The fast input shaft of a robot's shoulder joint needs a housing that can be assembled on the bench and bolted in from outside. Distances count outward from the outer face of the shoulder's wall. The wall is 7 mm thick with a 53 mm bore. Behind it sits the reducer's toothed ring, 70 mm across, with a 53 mm mouth 3 deep and twelve M3 threads on a 62 mm circle. The shaft has an 18 mm seal track, a bearing shoulder at −4 and a 15 mm journal; its pulley starts at +14 and the belt's middle is at +22.5. The belt loads the shaft with up to 200 N at 6,000 rpm. Grease must stay in the reducer, and the shaft must run true to the toothed ring. The joint's peak torque is 96 N m; 150 housings a year.

Running true to the toothed ring comes first. A 52.98 mm spigot, 9.5 long, passes the 7 mm wall and enters the ring's mouth by 2.5 mm, so housing, wall and ring share one centre.

Between shoulder and pulley there are 18 mm, exactly two 6002 bearings side by side. They sit in one 32.02 mm bore, bonded, since a warm aluminium seat would outgrow a press fit. The belt's overhang loads the outer one with 200 × 22 / 9 = 490 N.

Inside them a 1 mm web parts the bearings from an 18 × 26 × 4 lip seal, which keeps the grease in.

The 70 mm flange is 5 thick and has twelve holes. Its M3 screws clamp flange, wall and toothed ring together; at peak torque each carries 96 / (12 × 0.031) = 258 N. Beyond the flange a 42 mm boss leaves 5 mm of wall round the bearings.

All fits are round and coaxial, so the piece is turned from 6061 and drilled.

The model, in CadQuery:

```python
"""J2 cartridge."""

import cadquery as cq

LEAD = 0.5
CLOSE, BOND = 0.02, 0.02  # play on the diameter: of a pilot that centres a wave generator; of a bonded bearing
SEAL_WEB = 1
CHEEK_WEB = 63
HUB_HALF = 55
J2_SPLINE = HUB_HALF + 1

# Holds the seal and the two bearings of an input shaft; z = 0 is the face that it is bolted down on.
spigot = 51 + 2
reach = CHEEK_WEB - J2_SPLINE + 2.5
flange_d, flange = 70, 5
boss_d, top = 42, 14
bearing = (15, 32, 9)  # 6002
throat = 22.5
pcd, screws, screw_clear = 62, 12, 3.4
seal = (18, 26, 4)

floor = top - 2 * bearing[2]
web = floor - SEAL_WEB
bore_r = (bearing[1] + BOND) / 2
spigot_r = (spigot - CLOSE) / 2
flange_r = (flange_d - CLOSE) / 2

profile = [
    (seal[1] / 2, -reach),
    (spigot_r, -reach),
    (spigot_r, 0),
    (flange_r, 0),
    (flange_r, flange),
    (boss_d / 2, flange),
    (boss_d / 2, top),
    (bore_r, top),
    (bore_r, floor),
    (throat / 2, floor),
    (throat / 2, web),
    (seal[1] / 2, web),
]

body = cq.Workplane("XZ").polyline(profile).close().revolve(360, (0, 0, 0), (0, 1, 0))
body = body.faces("<Z").edges("%CIRCLE").chamfer(LEAD)
body = body.faces(">Z").edges("%CIRCLE").chamfer(LEAD)
body = body.edges("%CIRCLE").edges(cq.selectors.RadiusNthSelector(-1)).chamfer(LEAD)

# A bolt circle that straddles the axes.
holes = (
    cq.Workplane("XY")
    .polarArray(pcd / 2, 180 / screws, 360, screws)
    .circle(screw_clear / 2)
    .extrude(flange)
)

result = body.cut(holes)
```
